We need the long foot member for a palletizing robot's stand. Two lie parallel on the floor and carry everything above.

Datum: the member's middle, lengthwise.
- Two legs, 100 mm square, are welded on top at ±375.
- Cross members and short side feet, each 100 wide, are welded to its sides at the same stations.
- A 60 mm square brace from each leg lands on top, centred at ±612.
- It rests on 12.7 mm plates: one under each leg, and one at each end, centred at ±1,060 and 100 long, with the floor anchors.
- Cases are set down as low as 150 mm above the floor, so keep its top below 103.

Load: a hard stop tips the stand with 12 kN m along the members, shared by the two. Indoor use. 240 a year.

Each runner takes 6 kN m. At worst the floor pushes back under the far leg and not under the far end, 1.06 + 0.375 = 1.435 m from the anchors that pull, so these resist with 6 / 1.435 = 4.2 kN. At the leg's face, 635 mm from the anchor, that bends it with 2.7 kN m, if the braces' help is ignored.

A box tube of 100 × 80 × 4 has a section modulus of about 33.6 cm³, so the stress is 79 MPa, comfortable for welded S235. The 100 width matches the legs, whose walls then stand over the runner's own. The 80 height puts the top at 93 mm, within the 103 allowed.

Its length of 2,200 covers the end plates to within 10 mm of their outer edges, which leaves a ledge for the weld. It is sawn square, and the cut edges are filed to 0.4 mm because hands and feet meet them. The ends stay open, so welding gas escapes without a vent hole.

The part in build123d (millimetres):

```python
"""Runner."""

from build123d import *

EDGE_BREAK = 0.4  # the edges of both sawn ends are filed to this chamfer
VENT = 6.5
TUBE = 100
TUBE_R = 8
RUNNER_L = 2200
RUNNER_H = 80
RUNNER_WALL = 4
DOWN = (Align.CENTER, Align.CENTER, Align.MAX)


def box_section(w, h, wall, r):
    with BuildSketch() as section:
        RectangleRounded(w, h, r)
        RectangleRounded(w - 2 * wall, h - 2 * wall, max(r - wall, 1), mode=Mode.SUBTRACT)
    return section.sketch


h = RUNNER_H
wall = RUNNER_WALL
length = RUNNER_L
vent = False

with BuildPart() as tube:
    extrude(Plane.YZ * box_section(TUBE, h, wall, TUBE_R), amount=length / 2, both=True)
    chamfer(tube.faces().filter_by(Axis.X).edges(), EDGE_BREAK)
    if vent:
        Cylinder(VENT / 2, h, align=DOWN, mode=Mode.SUBTRACT)

result = tube.part
```
